Two round sockets, one for data and one for a hand charger, sit behind a small hatch in a robot's side. They need a support that stays on the chassis when the outer cover comes off. Datum: the chassis wall's outer face, at the opening's middle.

- The cover's outer face is 56.5 mm from the wall, with an opening 54 x 28 mm.
- The sockets stand side by side, faces 1 mm behind the cover's outer face. Heads: 20 mm across, 12 mm high. Threaded barrels: 16 mm, 14 mm long, with nuts 19 mm across flats; cables leave behind them.
- The wall has two M4 threads, 84 mm apart on the horizontal middle line.
- Room: 65 mm to each side, 30 mm up and down.
- A snagged lead may pull on one socket with 100 N.
- The cover's position varies by about 0.5 mm.
- 60 a year.

The sockets' faces must stand 55.5 mm off the wall and their heads take 12 mm, so the seat is 43.5 mm high. A hat folded from 2 mm 5052 sheet gives that height and leaves both ends open for the cables. A milled block would cost more and close them in.

The holes are 16.3 mm, 26 mm apart. The two heads then span 46 mm and leave 4 mm of the opening free on every side. The barrels end 29.5 mm above the wall, which leaves room for the leads to bend.

A pull of 100 N on one socket, with the top taken as a simple beam of 60 mm, gives 1,220 N mm. Beside the hole 19.7 mm of the 36 mm width remains: 1,220 / (19.7 x 2² / 6) = 93 MPa, about half the sheet's yield.

The feet have 5.5 mm holes for M4 screws, so the bracket shifts 0.75 mm each way to centre the sockets in the cover.

CAD program (CadQuery, mm):

```python
"""Socket bracket."""

import cadquery as cq

BODY_W = 440
SIDE = BODY_W / 2
SKIN = 2  # aluminium sheet of covers and trays, and its bend radius
PORT_D = 16
PORT_PITCH = 26
PORT_HEAD, PORT_SUNK = (20, 12), 1  # the sockets' faces lie just behind the hatch, so a plug's sleeve stands outside the cover
PORT_SPAN, PORT_BRACKET_W, PORT_FOOT, PORT_SCREW_PITCH = 60, 36, 20, 84  # their bracket
WALL_T = 2.5
WALL_X = 161
WIDE_CLEARANCE = {4: 5.5, 5: 6, 6: 7}  # where a piece meets the welded chassis, and in thick laser-cut plate
PORT_BRACKET_H = SIDE - PORT_SUNK - PORT_HEAD[1] - WALL_X - WALL_T

x_out, x_in = PORT_SPAN / 2 + SKIN / 2, PORT_SPAN / 2 - SKIN / 2  # the two faces of an upright
inner, outer = SKIN, 2 * SKIN  # bend radii

bracket = (
    cq.Workplane("XZ")
    .moveTo(0, PORT_BRACKET_H)
    .hLineTo(x_out - outer)
    .tangentArcPoint((outer, -outer))
    .vLineTo(SKIN + inner)
    .tangentArcPoint((inner, -inner))
    .hLineTo(PORT_SPAN / 2 + PORT_FOOT)
    .vLineTo(0)
    .hLineTo(x_in + outer)
    .tangentArcPoint((-outer, outer))
    .vLineTo(PORT_BRACKET_H - SKIN - inner)
    .tangentArcPoint((-inner, inner))
    .hLineTo(0)
    .mirrorY()
    .extrude(PORT_BRACKET_W / 2, both=True)
)
for pitch, d in ((PORT_PITCH, PORT_D + 0.3), (PORT_SCREW_PITCH, WIDE_CLEARANCE[4])):
    bracket = bracket.cut(cq.Workplane("XY").rarray(pitch, 1, 2, 1).circle(d / 2).extrude(PORT_BRACKET_H))

result = bracket
```
